Hip width on this exoskeleton is set by sliding two flat bars in and out of a beam across the lower back. You're designing the beam.

Datum: its middle, on the face that lies on the back plate.
- Bars: 36 mm wide, 14 mm thick, one from each end. At the widest setting a bar reaches in only to x = 74.
- A 6 mm pin at x = ±100 stands 4 mm into a groove in each bar and limits its travel.
- An M8 hand screw from below, at x = ±128, enters the bar's edge at mid thickness.
- The plate has 5.5 mm holes at (±35, ±22.5).
- M4 bolts pass right through to two upright rails, at x = ±101, y = 22.5 and x = ±99, y = -22.5.
- A flat 3 mm lid closes the open side.
- Each bar twists the beam about its length with 80 N m.
- The bars' heads come in to x = ±170.
- Sixty a year; settings change with every patient.

The bars need a straight, close channel that survives frequent sliding. I mill it from flat bar in 6061-T6 and hard-anodise it against wear. At 300 mm long it stays 20 mm clear of the bars' heads.

The channel is 36.1 mm wide and 14.1 deep, 0.1 mm more than the bar each way. The floor is 6 mm, enough to hold the pressed pins. The walls are 9 mm thick, so they take M5 threads: four from the plate's side and twelve from the lid's, staggered along the beam so that they never meet.

A twisting bar pries at the lid. 80 N m over about 24 mm is 3.3 kN along one edge. With the bar fully out, the lid screws at x = 80 and 142 share it, about 1.7 kN each.

The M8 thread goes through the lower wall only. Two windows lighten the floor and end at x = 84, short of the pins.

The model, in CadQuery:

```python
"""Crossbeam."""

import math
import cadquery as cq

PLATE_Y, PLATE_T = 161, 3  # front of the back plate behind the hip axis
ARM_RISE = 10  # the hip arms climb toward the crossbeam
PITCH = {3: 0.5, 4: 0.7, 5: 0.8, 6: 1, 8: 1.25, 10: 1.5}
TAP_DRILL = {3: 2.5, 4: 3.3, 5: 4.2, 6: 5, 8: 6.8, 10: 8.5}
CLEAR = {3: 3.4, 4: 4.5, 5: 5.5, 6: 6.6, 8: 9, 10: 11}
CHIP_ROOM = 3
PRESS = 0.02  # open holes for m6 dowels are reamed so much under size


def about_x(half):
    return [*half, *((x, -y) for x, y in reversed(half) if y)]


def about_y(half):
    return [*half, *((-x, y) for x, y in reversed(half) if x)]


BAR_W = 36
BAR_PLAY = 0.1
PEG_D = 6
BEAM_HALF, BEAM_H, BEAM_FLOOR, SLIDER_T, ARM_KEY = 150, 54, 6, 14, 3
BEAM_T = BEAM_FLOOR + SLIDER_T + BAR_PLAY
ARM_END = PLATE_Y + PLATE_T + BEAM_FLOOR + ARM_KEY
BEAM_Y = round(ARM_END * math.sin(math.radians(ARM_RISE)))
BEAM_ROW = 22.5
BEAM_SCREWS, BEAM_LID_SCREWS = (about_x(about_y([(x, BEAM_ROW) for x in row])) for row in ((35,), (15, 80, 142)))
BEAM_PIN_X, BEAM_LOCK_X = 100, 128
RAIL_FOOT, RAIL_TIP = (100, BEAM_Y), (121, 529)
RAIL_LENGTH = math.dist(RAIL_FOOT, RAIL_TIP)
RAIL_BOLTS = (-BEAM_ROW, BEAM_ROW)


def on_rails(*places):
    """Points so far up each rail, in the back plate's frame."""
    return about_y([tuple(a + (b - a) * up / RAIL_LENGTH for a, b in zip(RAIL_FOOT, RAIL_TIP)) for up in places])


def discs(points, d, start, depth):
    return cq.Workplane("XY", origin=(0, 0, start)).pushPoints(points).circle(d / 2).extrude(depth)


def tapped(points, size, face, depth):
    """Blind threads, with the tap drill's room below them; depth has the sign of their direction."""
    drill_depth = depth + math.copysign(CHIP_ROOM * PITCH[size], depth)
    return discs(points, size, face, depth).union(discs(points, TAP_DRILL[size], face, drill_depth))


def beam_rail_holes():
    return [(x, y - BEAM_Y) for x, y in on_rails(*RAIL_BOLTS)]


channel = (
    cq.Workplane("XY", origin=(0, 0, BEAM_FLOOR))
    .rect(2 * BEAM_HALF, BAR_W + BAR_PLAY)
    .extrude(BEAM_T - BEAM_FLOOR)
)
windows = (
    cq.Workplane("XY")
    .pushPoints(about_y([(46, 0)]))
    .rect(76, 24)
    .extrude(BEAM_FLOOR)
    .edges("|Z")
    .fillet(8)
)
locks = (
    cq.Workplane("XZ")
    .pushPoints(about_y([(BEAM_LOCK_X, BEAM_FLOOR + SLIDER_T / 2)]))
    .circle(8 / 2)
    .extrude(BEAM_H)
)

beam = (
    cq.Workplane("XY")
    .rect(2 * BEAM_HALF, BEAM_H)
    .extrude(BEAM_T)
    .edges("|Z")
    .fillet(3)
    .cut(channel)
    .cut(windows)
    .cut(discs(about_y([(BEAM_PIN_X, 0)]), PEG_D - PRESS, 0, BEAM_FLOOR))
    .cut(discs(beam_rail_holes(), CLEAR[4], 0, BEAM_T))
    .cut(tapped(BEAM_SCREWS, 5, 0, 10))
    .cut(tapped(BEAM_LID_SCREWS, 5, BEAM_T, -10.5))
    .cut(locks)
)

result = beam
```
